Six bars, 60° apart, hold an alternator's stator core inside its steel barrel, and the castings at both ends are bolted to them. Cooling air has to pass between core and barrel.

Take radii from the shaft's axis and lengths from the core's middle. The core has a radius of 162 and reaches ±120. The barrel's bore has a radius of 171. The castings' faces lie at 167 toward the engine and 186 toward the rear bearing. An M8 bolt enters each end of a bar at radius 163 and reaches 17 deep at the engine's end, 16 at the other. Beyond the core the winding's heads fill the space out to radius 148.

The worst shaft torque, 407 N m, passes from the core through the bars: 407 / 0.162 / 6 = 420 N on each. The air can be damp. That comes to 2,400 bars a year.

A bar must be thin beside the core and thick at its ends. Beside the core only 9 mm is free, and an M8 thread in that would have almost no wall. So the bar is sawn from stock flat, 15.9 x 19.05 mm in S235, and a seat is milled for the core. S235 welds well to both core and barrel. Bare, it would rust in damp air, so it is painted after welding, all but the threads and the end faces.

The bar is 353 long, from casting to casting. The seat is 242 long, which gives the 240 core 1 mm of play at each end, and 7.1 deep, which leaves 8.7 of metal.

The full ends reach in to radius 154.9, 6.9 clear of the winding's heads. The M8 holes are 22 deep, 5 more than the longer bolt reach, and at least 3.7 of wall remains round them. They are drilled and tapped after welding, so that heat cannot shift them.

At 19 wide, six bars block only about a tenth of the air's ring.

The part in FreeCAD (millimetres):

```python
"""Landing bar. Welded to core and barrel; the core lies in its seat, and cooling air passes between the bars.

x is the radius from the shaft's axis; z runs toward the rear bearing, with the core's middle at z = 285.
"""

from math import sqrt
import FreeCAD as App
import Part
from FreeCAD import Vector

ADAPTOR_L = 114
SPIGOT_L = 4
BARREL_BORE = 342
BARREL_END = 475
BAR_SECTION = (15.875, 19.05)
BAR_CIRCLE = 326
BAR_THREAD = 22
BAR_TOP, BAR_Z = sqrt((BARREL_BORE / 2) ** 2 - (BAR_SECTION[1] / 2) ** 2), (ADAPTOR_L + SPIGOT_L, BARREL_END - SPIGOT_L)
BAR_SEAT_PLAY = 1  # at each end of the core
CORE_Z = (165, 405)
STATOR_D = 324
BOTH = (-1, 1)

bar = Part.makeBox(
    BAR_SECTION[0], BAR_SECTION[1], BAR_Z[1] - BAR_Z[0],
    Vector(BAR_TOP - BAR_SECTION[0], -BAR_SECTION[1] / 2, BAR_Z[0]),
)
seat = Part.makeBox(
    STATOR_D, STATOR_D, CORE_Z[1] - CORE_Z[0] + 2 * BAR_SEAT_PLAY,
    Vector(-STATOR_D / 2, -STATOR_D / 2, CORE_Z[0] - BAR_SEAT_PLAY),
)
bar = bar.cut(seat)
for z, way in zip(BAR_Z, BOTH):
    bar = bar.cut(Part.makeCylinder(8 / 2, BAR_THREAD, Vector(BAR_CIRCLE / 2, 0, z), Vector(0, 0, -way)))

result = bar
Part.show(result)
```
